- A tall mast turns in front of a tower. Its edge sweeps past the tower's front corner. This part narrows the gap there and marks the danger.
- Datum: y = 0 in the tower's middle, z = 0 at the floor, x = 0 on the tower's front face, which is 25 mm steel and flat.
- Tower's corner: y = -430.
- Turning axis: y = 0, z = 2275. A fixed gear cover fills everything within 320 of it, and tapers below that to 120 wide at z = 1830.
- The mast's rear face sweeps at x = 78, and a cable duct along its edge at x = 65; keep at least 30 clear of both.
- A 6 mm steel strip, from z = 1850 to 2450, continues round the corner from this part's outer edge.
- Someone may lean on it with 500 N.
- Must come off for repairs.
- 24 a year.

The gap in front of the tower is 78 mm, or 65 mm where the cable duct passes. A 20 mm plate cuts it to 58 and 45 mm and stays clear of both. That is still wide enough for a hand, so the guard warns and narrows but can't replace the fence.

It is laser-cut from S235 and painted red. The three 9 mm screw holes are drilled, since they are narrower than half the plate's thickness and a laser would cut them poorly. The upright part is 45 mm wide above z = 2030 and widens below. It follows the corner from z = 1850 to 2450, which gives the strip round the corner a straight edge to be welded to. Below that the plate turns inward to y = -200, beside the gear cover's lower end. Its nearest edge stays 385 mm from the turning axis, 65 mm outside the cover.

All corners have an 8 mm radius, since people touch them. Three M8 screws hold it, one near each end and one at the bend, so it comes off without cutting.

The model, in CadQuery:

```python
"""Pinch guard, drawn lying flat: x is the brief's y, y is its z (height above the floor), and z is its x, from the tower's front face."""

import cadquery as cq

CLEAR = {3: 3.4, 4: 4.5, 5: 5.5, 6: 6.6, 8: 9, 10: 11, 12: 13.5, 16: 17.5, 20: 22, 24: 28}
TOWER_SIDE_T = 20
GUARD = [(-430, 2450), (-430, 1850), (-290, 1680), (-200, 1680), (-200, 1800), (-290, 1870), (-385, 2030), (-385, 2450)]
GUARD_BOLTS = [(-402, 2420), (-395, 1900), (-240, 1730)]


guard = (
    cq.Workplane("XY")
    .polyline(GUARD)
    .close()
    .extrude(TOWER_SIDE_T)
    .edges("|Z")
    .fillet(8)
    .faces(">Z")
    .workplane(origin=(0, 0, 0))
    .pushPoints(GUARD_BOLTS)
    .hole(CLEAR[8])
)

result = guard
```
